One end of a sample-transfer beam has to be held on a docking block inside an analyser, and set to height there within 3 mm up or down. The beam's side face, the right one looking toward that end, has two M6 threads 40 mm apart, 23 mm above its underside. The block's flat top lies nominally 3 mm below that underside; its M6 thread is midway between the beam's two threads and 26 mm out from the beam's side, and an 8 mm dowel hole lies 15 mm from it, toward the beam's end. The beam's end weighs about 60 N, and the clamping screw is tightened to about 2 kN. The height must stay put once set, and the sideways position must return after the beam has been removed. Production is 40 a year.

Height and sideways position are separated. An 8 mm dowel in the foot fixes the side. Two M6 threads at ±30 mm take jack screws that stand on the block and set the height, and a clamping screw midway between them draws the foot down. A nut on each jack screw, tightened against the foot, keeps the height even while the clamping screw is out.

That clamping load governs, not the beam's weight. Over 60 mm, 2,000 N gives 2,000 × 60 / 4 = 30 N m. The foot is 10 mm thick and 38 wide, less the 6.6 mm hole: 31.4 × 10² / 6 = 523 mm³, so 57 N/mm², well within aluminium 6061-T6.

The web is 8 mm thick and 36 high, with two clearance holes for the beam's threads. Overall length is 80 mm, which leaves 10 mm beyond each jack screw's axis. The L is milled from a block in two set-ups, with the dowel hole reamed square to the foot, and then anodised.

CAD program (CadQuery, mm):

```python
"""Dock bracket. Holds the beam's end on the analyser's docking block, metal on metal. A dowel sets it sideways; two jack screws give 3 up or down.
The screw between them then draws it down. Its back lies on y = 0, against the beam's side; z = 0 is level with the beam's underside, and x runs toward the beam's end"""

import cadquery as cq

DOWEL_D = 8
BRACKET_HOLE = 23
DOCK_L = 80
DOCK_W = 38
DOCK_H = 36
DOCK_FOOT = 10
DOCK_WEB = 8
DOCK_BOLTS, DOCK_ROW, DOCK_JACKS, DOCK_DOWEL = (-20, 20), 26, (-30, 30), 15
M6_CLEARANCE = 6.6
LEAD_IN = 0.5

web_front = cq.Workplane("XZ", origin=(0, -DOCK_WEB, 0))
foot_top = cq.Workplane("XY", origin=(0, -DOCK_ROW, DOCK_FOOT))

result = (
    cq.Workplane("YZ")
    .polyline([(0, 0), (0, DOCK_H), (-DOCK_WEB, DOCK_H), (-DOCK_WEB, DOCK_FOOT), (-DOCK_W, DOCK_FOOT), (-DOCK_W, 0)])
    .close()
    .extrude(DOCK_L / 2, both=True)
    .copyWorkplane(web_front)
    .pushPoints([(u, BRACKET_HOLE) for u in DOCK_BOLTS])
    .hole(M6_CLEARANCE)
    .copyWorkplane(foot_top)
    .pushPoints([(0, 0)])
    .hole(M6_CLEARANCE)
    .pushPoints([(u, 0) for u in DOCK_JACKS])
    .hole(6)
    .pushPoints([(DOCK_DOWEL, 0)])
    .cskHole(DOWEL_D, DOWEL_D + 2 * LEAD_IN, 90)
)
```
